The carriage of a covered ball-screw axis joins guides, nut and load. Heights are from the body's mounting face, x from its centreline, y from the carriage's middle.

- **Guide blocks:** four, 27 mm wide, tops at 23, at x ±29, y ±25; M3 threads on 20 × 15 mm.
- **Ball nut:** 28 mm body, flange with six 5.5 mm holes for M5 on a 38 mm circle, of which the four at 45° to x take screws, axis at 39. It must find the screw's axis before tightening.
- **Body sides:** 42 high, out to x ±50; their inner faces come in to x ±43.2.
- **Fixed cover:** passes through the carriage. It is 82 wide; its underside is at 60.5 at the edges and 65.5 in the middle, its top at 67. It needs 3 mm above to be slid out.
- **Load plate:** seats at 70; M5 at x ±48.5, y ±36, and two spare ones at y 0; dowels at (−48.5, −17) and (48.5, 17).
- **Switch flag:** two M3, 6.5 apart, at height 47.5, on a face at x 51.

Load: 13 N m of tilt, 1,200 N peak thrust. 200 a year.

The cover stays still while the load moves above it, so the carriage has to reach round it. I make a deck that runs under the cover and a wing on each side that rises past its edges. The deck spans 23 to 58.5 mm. The wings stand outside x ±42 and end at 70 mm, which leaves the 3 mm above the cover.

One block of 6061-T6, 86 mm long, keeps guide faces, nut bore and load face in one piece. The bore is 28.5 mm, so the nut floats 0.25 mm each way until its flange is tightened. A keel between the guide blocks leaves 6.75 mm of metal below the bore.

Sixteen M3 × 35 screws pass down through the deck into the blocks, with heads sunk 3.5 mm under the cover. The wings clear the body's sides by 1 mm. A 4 mm deep recess in one wing seats the switch flag. All is anodised black.

The model, in CadQuery:

```python
"""Y carriage."""

import math
import cadquery as cq

PITCH = {3: 0.5, 5: 0.8}
CLEARANCE = {3: 3.4}
COUNTERBORE = {3: 6}
LEAD_IN, DRILL_ANGLE, REAM_STOCK, REAM_RUN = 0.4, 118, 0.1, 1
DOWEL_D = 3
DOWEL_DEPTH = 5.5
DOWEL_PRESS = 0.02


def drill_tip(d, depth):
    """The end of a drilled hole's profile, from its wall to the point of the drill."""
    return [(d / 2, -depth), (0, -depth - d / 2 / math.tan(math.radians(DRILL_ANGLE / 2)))]


def turned(profile):
    """A cutter that goes down from the origin, from its half profile (r, z)."""
    return cq.Workplane("XZ").polyline(profile).close().revolve(360, (0, 0), (0, 1)).val()


def tapped(m, depth):
    d = m - PITCH[m]
    return turned([(0, 0), (m / 2, 0), (m / 2, -depth), (d / 2, -depth), *drill_tip(d, depth + 3 * PITCH[m])])


def dowelled():
    r = (DOWEL_D - DOWEL_PRESS) / 2
    d = DOWEL_D - REAM_STOCK
    return turned([(0, 0), (r + LEAD_IN, 0), (r, -LEAD_IN), (r, -DOWEL_DEPTH), (d / 2, -DOWEL_DEPTH),
                   *drill_tip(d, DOWEL_DEPTH + REAM_RUN)])


def at_points(places, cutter):
    """The cutter at each point of a workplane."""
    return places.eachpoint(lambda loc: cutter.moved(loc), True)


def pair(half, middle=0):
    return (middle - half, middle + half)


def symmetric(half):
    return [*half, *[(-x, z) for x, z in reversed(half)]]


GUIDE_HEIGHT, GUIDE_BLOCK_W, GUIDE_HOLES_X, GUIDE_HOLES_Y = 13, 27, 20, 15  # MGN12 with MGN12C blocks
NUT_BODY, NUT_CIRCLE = 28, 38  # SFU1610, DIN 69051 flange
NUT_FLOAT = 0.5  # a ball nut floats in its bore and finds the screw's axis before its flange is tightened
FLAG_Z = 47.5
FLAG_TOP = 52
FLAG_SCREWS = 3.25
WINDOW_R = 4.5
Y_WALL = 42
Y_AXIS = 39
Y_RAIL_X = 29
Y_SEAT = 10
Y_FLAG_SEAT = 51
Y_FLAG_RECESS = (24, 24, WINDOW_R)
Y_CARRIAGE_L, Y_DECK, Y_WING, Y_WING_TOP, Y_WING_HOLES = 86, 58.5, (42, 55), 70, 48.5
Y_BLOCK_TOP = Y_SEAT + GUIDE_HEIGHT
Y_BLOCKS = pair(25)
Y_KEEL = 18
Y_KEEL_HALF = Y_RAIL_X - GUIDE_BLOCK_W / 2 - 0.2
Y_CARRIAGE_SECTION = symmetric([(Y_KEEL_HALF, Y_KEEL), (Y_KEEL_HALF, Y_BLOCK_TOP), (Y_WING[0], Y_BLOCK_TOP), (Y_WING[0], Y_WALL + 1), (Y_WING[1], Y_WALL + 1),
                                (Y_WING[1], Y_WING_TOP), (Y_WING[0], Y_WING_TOP), (Y_WING[0], Y_DECK)])
ADAPTER_SCREWS = 36
ADAPTER_DOWELS = [(-Y_WING_HOLES, -17), (Y_WING_HOLES, 17)]
BLOCK_SCREWS = [(x, y) for rail in pair(Y_RAIL_X) for block in Y_BLOCKS
                for x in pair(GUIDE_HOLES_X / 2, rail) for y in pair(GUIDE_HOLES_Y / 2, block)]

front = cq.Workplane("XZ", origin=(0, -Y_CARRIAGE_L / 2, Y_AXIS))
deck = cq.Workplane("XY", origin=(0, 0, Y_DECK))
wing_top = cq.Workplane("XY", origin=(0, 0, Y_WING_TOP))
flag_seat = cq.Workplane("YZ", origin=(Y_FLAG_SEAT, 0, FLAG_Z))

# A deck that passes under the cover, with a wing that reaches out on each side of it.
piece = cq.Workplane("XZ").polyline(Y_CARRIAGE_SECTION).close().extrude(Y_CARRIAGE_L / 2, both=True)

# nut
nut_bore = NUT_BODY + NUT_FLOAT
piece = piece.copyWorkplane(front).pushPoints([(0, 0)]).cskHole(nut_bore, nut_bore + 2 * LEAD_IN, 90)

# nut flange
piece = piece.cut(at_points(front.polarArray(NUT_CIRCLE / 2, 45, 360, 4), tapped(5, 11.5)))

# blocks
piece = piece.copyWorkplane(deck).pushPoints(BLOCK_SCREWS).cboreHole(CLEARANCE[3], COUNTERBORE[3], 3.5)

# adapter and its dowels
piece = piece.cut(at_points(wing_top.rarray(2 * Y_WING_HOLES, ADAPTER_SCREWS, 2, 3), tapped(5, 12.5)))
piece = piece.cut(at_points(wing_top.pushPoints(ADAPTER_DOWELS), dowelled()))

# flag
piece = piece.cut(at_points(flag_seat.pushPoints([(y, 0) for y in pair(FLAG_SCREWS)]), tapped(3, 6.5)))
recess = (
    cq.Workplane("XY", origin=(Y_FLAG_SEAT, 0, Y_WALL))
    .box(Y_FLAG_RECESS[0], Y_FLAG_RECESS[1], FLAG_TOP + 1 - Y_WALL, centered=(False, True, False))
    .edges("|Z")
    .fillet(Y_FLAG_RECESS[2])
)

result = piece.cut(recess)
```
